This is the load surface of a 5 t rail cart, welded onto a steel frame. Take the cart's middle as the datum, with x across and y along.

- The frame's outer faces lie at x = ±995 and y = ±1495 mm, and the plate is welded to them from below.
- A flush lid over the battery, 1077 x 447 mm with corners of radius 18.5, is centred at (0, 200). It rests on the frame, not on this part.
- Near the middle, the supports leave clear panels of up to 300 x 272 mm.
- Worst load: 49 kN on one foot of 100 x 100 mm, on such a panel.
- People walk beside it and handle loads over its edges.
- 100 a year.

The foot sets the thickness. For a panel held at its edges the stress is about 0.9 F/t², so 49 kN on 16 mm of S235 gives 172 MPa against a yield of 235. On 12 mm it would be 307.

The plate is laser-cut to 3000 x 2000 mm. That leaves a lip of 5 mm beyond the frame all round, which gives the weld underneath a corner to lie in.

The opening is 1080 x 450 mm with corners of radius 20. The lid then has an even gap of 1.5 mm, and drops in without catching.

The outer corners are rounded to 5 mm. All upper edges and the outer lower edge are ground to 0.5 mm, because hands and slings meet them. The opening's lower edge stays as cut.

The model, in build123d:

```python
"""Deck."""

from build123d import *

DECK_L, DECK_W = 3000, 2000
DECK_T = 16  # for a load that stands on a small foot
DECK_LIP = 5
EDGE_BREAK = 0.5  # on the cut edges that a hand can meet
BAY = 400
HATCH_W = 1080
HATCH_LEDGE = 25
HATCH_R = 20

with BuildPart() as deck:
    with BuildSketch():
        RectangleRounded(DECK_W, DECK_L, DECK_LIP)
        with Locations((0, BAY / 2)):
            RectangleRounded(HATCH_W, BAY + 2 * HATCH_LEDGE, HATCH_R, mode=Mode.SUBTRACT)
    extrude(amount=DECK_T)
    under, top = deck.faces().filter_by(Axis.Z).sort_by(Axis.Z)
    chamfer([*top.edges(), *under.outer_wire().edges()], EDGE_BREAK)

result = deck.part
```
